If the steering encoder of a driverless truck fails, something solid has to end the turn at 100° either way, before the motor cables wind up. The turning half carries a lug opposite this part: 90 mm long across the radius, lying 76 to 96 mm from the steering axis. The fixed half is a flat plate that ends 133 mm from the axis, its top 14 mm below the lug's, and two M8 screws of the slewing ring are free to hold the part there, at 122 mm radius and 22.5° either side of the middle. The drive motor, 75 mm in radius, turns inside. The steering motor can push with 400 N m. One per truck, 40 a year.

400 N m at the lug's mean radius of 86 mm is 4.6 kN. A flat crescent, laser-cut from 12.7 mm S355 and zinc-plated, takes it in its own plane.

Its two horns are cut so that each lies flat on an end of the lug at exactly 100°. Contact is then 20 x 12.7 mm, about 18 MPa, where a corner contact would dent. The inner radius of 79 mm clears the motor by 4 mm.

The part shares the two ring screws through 9 mm holes, so the fixed plate needs no extra threads. The push on one horn also tries to twist the crescent about those screws. Should it slip, the worse one sees about 5.6 kN in shear, some 150 MPa in an M8. The back edge ends 129 mm from the axis, inside the plate.

The part in CadQuery (millimetres):

```python
"""Steering stop. A crescent behind the motor; the lug's ends meet its horns."""

import math

import cadquery as cq

THICK = 12.7
CLEAR = {3: 3.4, 4: 4.5, 5: 5.5, 6: 6.6, 8: 9, 10: 11, 12: 13.5, 16: 17.5}  # ISO 273 medium
STEER_STOP = 100
RING_OUTER_PCD = 244
RING_BOLTS = 8
DRIVE_PLATE_X = (-165, 133)
STEER_LUG, STOP_PLATE_R = (20, 90, 30), (79, 102)


def mirrored(half):
    """An outline's half followed by its image across the x axis."""
    return [*half, *((x, -y) for x, y in reversed(half))]


inner, outer = STOP_PLATE_R
turn = math.radians(STEER_STOP - 180)
horn = [
    (
        r * math.cos(turn) - STEER_LUG[1] / 2 * math.sin(turn),
        r * math.sin(turn) + STEER_LUG[1] / 2 * math.cos(turn),
    )
    for r in (inner / 2, outer)
]

stop = (
    cq.Workplane("XY")
    .polyline(mirrored([*horn, (DRIVE_PLATE_X[1] - 4, -62)]))
    .close()
    .extrude(THICK)
    .edges("|Z and >X")
    .fillet(15)
    .edges("|Z and (<Y or >Y)")
    .fillet(3)
    .faces(">Z")
    .workplane(origin=(0, 0, 0))
    .hole(2 * inner)
    .polarArray(RING_OUTER_PCD / 2, -180 / RING_BOLTS, 360 / RING_BOLTS, 2)
    .hole(CLEAR[8])
)

result = stop
```
